- Job: body of a 2 kW servo motor. It holds the stator, joins both end plates and sheds the heat.
- Datum: rear end face, z = 0, on the shaft axis. The front plate seats at z = 111.
- Stator: 118.2 mm outside, from z = 32.15 to 92, inserted from the front. It must hold 19.1 N m at 120 °C.
- Spigots, 7 mm long: front 118.94 mm, rear 115.94 mm, each with a 2 mm O-ring 4.2 mm from the joint.
- End plates: four M6 screws each, at (35.5, 58) and its quarter turns, entering up to 14 mm.
- Mounting bolts: M8, 13 mm heads, on a 145 mm circle at 45°, reached from behind.
- Power box: on a flat at x = -65, 46 mm wide, z = 4 to 62.5. M4 screws at z = 20 and 34, y = ±14.3; earth screw M4 at z = 36.5; 16 mm lead hole at z = 18.5.
- Room: 130 mm square.
- Coolant and oil mist; 6,000 a year.

Everything outside runs straight from end to end, so I extrude the body in 6063-T6 and machine only bores, ends and holes.

The body is 129 mm round, which leaves 1.5 mm beside the M8 heads. Ribs 11.8 mm wide fill out toward the square and hold the M6 threads, 16 mm deep. Fins 2 mm thick stand between them, and a 52 mm flat carries the box.

The stator seat is 118 mm, a 0.2 mm shrink. At 160 °C the bore grows 118 x 23e-6 x 140 = 0.38 mm, so the stack drops in freely; at 120 °C about 0.06 mm of grip remains.

Bores step down from the front: 119, 118, then 116 mm. The stack passes the first with 0.8 mm to spare and stops on the last, whose shoulder sets its position. Both mouths are chamfered to lead in the O-rings.

CAD program (FreeCAD, mm):

```python
"""Housing."""

import FreeCAD as App
import Part
from FreeCAD import Vector
from math import atan2, cos, degrees, hypot, radians, sin, tan

COVER_H, BARRIER_T, PLATE_T, HOUSING_L, FLANGE_T = 37.5, 3, 4, 111, 13
GASKET_T = 1
Z_BARRIER = COVER_H + GASKET_T
Z_PLATE = Z_BARRIER + BARRIER_T
Z_HOUSING = Z_PLATE + PLATE_T
Z_FACE = Z_HOUSING + HOUSING_L + FLANGE_T
FRAME, SIDE_W, BODY_D = 130, 84, 129
HALF, WING = FRAME / 2, SIDE_W / 2
FIN_T, FIN_FIRST, FIN_PITCH, FINS = 2, 9.6, 7.2, 3
RIB_FROM, RIB_GROOVE_AT, RIB_GROOVE_W, RIB_GROOVE_DEPTH = 30.2, 35.2, 5.6, 1.2
REED_FIRST, REED_PITCH, REEDS, REED_R, REED_DEPTH = 51.4, 1.2, 11, 0.5, 0.3
MARK_AT, MARK_R, MARK_DEPTH = 61.4, 1.3, 0.8
BAND_W = 52  # flat band under the power box
TIE_X, TIE_Y, TIE_THREAD = 35.5, 58, 16
FRONT_SEAT_D, STATOR_D, REAR_SEAT_D = 119, 118, 116
SHEET = 0.35
SHEETS = 171
STACK = SHEET * SHEETS
Z_STACK_TOP = Z_FACE - 32
Z_STACK = Z_STACK_TOP - STACK
Z_POWER = 72.5
BOX_SCREW_PITCH = (14, 28.6)
GROMMET_D = 16
Z_GROMMET = 64
Z_EARTH = 82
THREADS = {2.5: (0.45, 2.05, 2.7), 3: (0.5, 2.5, 3.4), 4: (0.7, 3.3, 4.5), 5: (0.8, 4.2, 5.5), 6: (1, 5, 6.6), 8: (1.25, 6.8, 9)}
ORIGIN, Z_AXIS = Vector(0, 0, 0), Vector(0, 0, 1)
ROOT = 45  # fins, ribs and band start here, inside the round body


def polar(r, angle):
    return r * cos(radians(angle)), r * sin(radians(angle))


def turned_by(point, angle):
    return polar(hypot(*point), degrees(atan2(point[1], point[0])) + angle)


def square_of(a, b):
    return [(a / 2, b / 2), (-a / 2, b / 2), (-a / 2, -b / 2), (a / 2, -b / 2)]


TIE_SPOTS = [turned_by((TIE_X, TIE_Y), 90 * k) for k in range(4)]
BOX_SPOTS = square_of(*BOX_SCREW_PITCH)


def section(points):
    """Edges through (r, z) points, to be revolved about Z."""
    return Part.makePolygon([Vector(r, 0, z) for r, z in points]).Edges


def revolved(edges):
    return Part.Face(Part.Wire(edges)).revolve(ORIGIN, Z_AXIS, 360)


def drill_depth(d, thread):
    return round(thread + (3 if d > 3 else 2) * THREADS[d][0], 1)


def tapped(d, thread, through=False, point=140):
    """A tapped hole down from z = 0 with its mouth chamfered; a blind one ends in the drill's point."""
    core, depth = THREADS[d][1] / 2, drill_depth(d, thread)
    end = [(0, -thread)] if through else [(core, -thread), (core, -depth), (0, -depth - core / tan(radians(point / 2)))]
    return revolved(section([(0, 0), (d / 2 + 0.25, 0), (d / 2, -0.25), (d / 2, -thread), *end, (0, 0)]))


def rounded_bar(x, y, w, h, r):
    """A bar of the housing's length, centred on (x, y), with its long edges rounded."""
    bar = Part.makeBox(w, h, HOUSING_L, Vector(x - w / 2, y - h / 2, 0))
    return bar.makeFillet(r, [e for e in bar.Edges if abs(e.CenterOfMass.z - HOUSING_L / 2) < 0.01])


def extruded_housing():
    fin_places = [side * (FIN_FIRST + FIN_PITCH * k) for side in (-1, 1) for k in range(FINS)]
    rib_w = WING - RIB_FROM
    bars = []
    for turn in (0, 90, 180, 270):
        row = [(side * (WING - rib_w / 2), rib_w, 0.8) for side in (-1, 1)]
        if turn == 90:
            row.append((0, BAND_W, 0.8))
        else:
            row += [(x, FIN_T, 0.5) for x in fin_places]
        for x, w, r in row:
            bars.append(rounded_bar(x, (HALF + ROOT) / 2, w, HALF - ROOT, r).rotated(ORIGIN, Z_AXIS, turn))
    # the cylinder's seam lies under the band
    body = Part.makeCylinder(BODY_D / 2, HOUSING_L).rotated(ORIGIN, Z_AXIS, 180)
    body = body.multiFuse(bars).removeSplitter()

    roots = []
    for e in body.Edges:
        c = e.CenterOfMass
        if (abs(c.z - HOUSING_L / 2) < 0.01 and abs(hypot(c.x, c.y) - BODY_D / 2) < 0.01
                and min(abs(c.x), abs(c.y)) > FIN_FIRST + FIN_T):
            roots.append(e)
    body = body.makeFillet(0.8, roots)

    grooves = []
    for n in range(4):
        for side in (-1, 1):
            groove = rounded_bar(HALF, side * RIB_GROOVE_AT, 2 * RIB_GROOVE_DEPTH, RIB_GROOVE_W, 0.8)
            grooves.append(groove.rotated(ORIGIN, Z_AXIS, 90 * n))
            for k in range(REEDS):
                spot = Vector(REED_FIRST + REED_PITCH * k, side * (WING + REED_R - REED_DEPTH), 0)
                reed = Part.makeCylinder(REED_R, HOUSING_L, spot).rotated(ORIGIN, Z_AXIS, 90 * n)
                c = reed.CenterOfMass
                if not (c.x < -MARK_AT + 3 and c.y < 0):
                    grooves.append(reed)
    grooves.append(Part.makeCylinder(MARK_R, HOUSING_L, Vector(-MARK_AT, -WING - MARK_R + MARK_DEPTH, 0)))
    return body.cut(grooves)


STATOR_STOP, STATOR_RELIEF = Z_STACK - Z_HOUSING, 2.5
RELIEF_R, RELIEF_FILLET = STATOR_D / 2 + 0.5, 0.5
# from the front: O-ring lead-in, spigot seat, stator seat with its relief and shoulder, rear seat
FRONT_BORE = [
    (FRONT_SEAT_D / 2 + 0.5, HOUSING_L), (FRONT_SEAT_D / 2, HOUSING_L - 1.3), (FRONT_SEAT_D / 2, STATOR_STOP + STACK + 2.5),
    (STATOR_D / 2, STATOR_STOP + STACK + 1), (STATOR_D / 2, STATOR_STOP + STATOR_RELIEF), (RELIEF_R, STATOR_STOP + 1),
    (RELIEF_R, STATOR_STOP + RELIEF_FILLET)]
REAR_BORE = [
    (RELIEF_R - RELIEF_FILLET, STATOR_STOP), (REAR_SEAT_D / 2, STATOR_STOP), (REAR_SEAT_D / 2, 1.3), (REAR_SEAT_D / 2 + 0.5, 0)]
BAND_THREAD = 9.5  # runs through the wall

dx, dz = polar(RELIEF_FILLET, -45)
relief_arc = Part.Arc(
    Vector(RELIEF_R, 0, STATOR_STOP + RELIEF_FILLET),
    Vector(RELIEF_R - RELIEF_FILLET + dx, 0, STATOR_STOP + RELIEF_FILLET + dz),
    Vector(RELIEF_R - RELIEF_FILLET, 0, STATOR_STOP)).toShape()
bore = revolved([*section([(0, 0), (0, HOUSING_L), *FRONT_BORE]), relief_arc, *section([*REAR_BORE, (0, 0)])])
bore = bore.rotated(ORIGIN, Z_AXIS, 165.5)  # the seam runs through a box screw's hole

housing = extruded_housing().cut(bore)

holes = []
tie_hole = tapped(6, TIE_THREAD)
for x, y in TIE_SPOTS:
    holes.append(tie_hole.translated(Vector(x, y, HOUSING_L)))
    holes.append(tie_hole.rotated(ORIGIN, Vector(1, 0, 0), 180).translated(Vector(x, y, 0)))

# lead hole, box screws and earth screw
holes.append(Part.makeCylinder(GROMMET_D / 2, 12, Vector(-HALF, 0, Z_GROMMET - Z_HOUSING), Vector(1, 0, 0)))
band = App.Placement(Vector(-HALF, 0, Z_POWER - Z_HOUSING), App.Rotation(Vector(0, 1, 0), -90))
band_hole = tapped(4, BAND_THREAD, through=True)
for x, y in [*BOX_SPOTS, (Z_EARTH - Z_POWER, 0)]:
    spot = band * App.Placement(Vector(x, y, 0), App.Rotation())
    holes.append(band_hole.transformed(spot.toMatrix()))

result = housing.cut(holes)
Part.show(result)
```
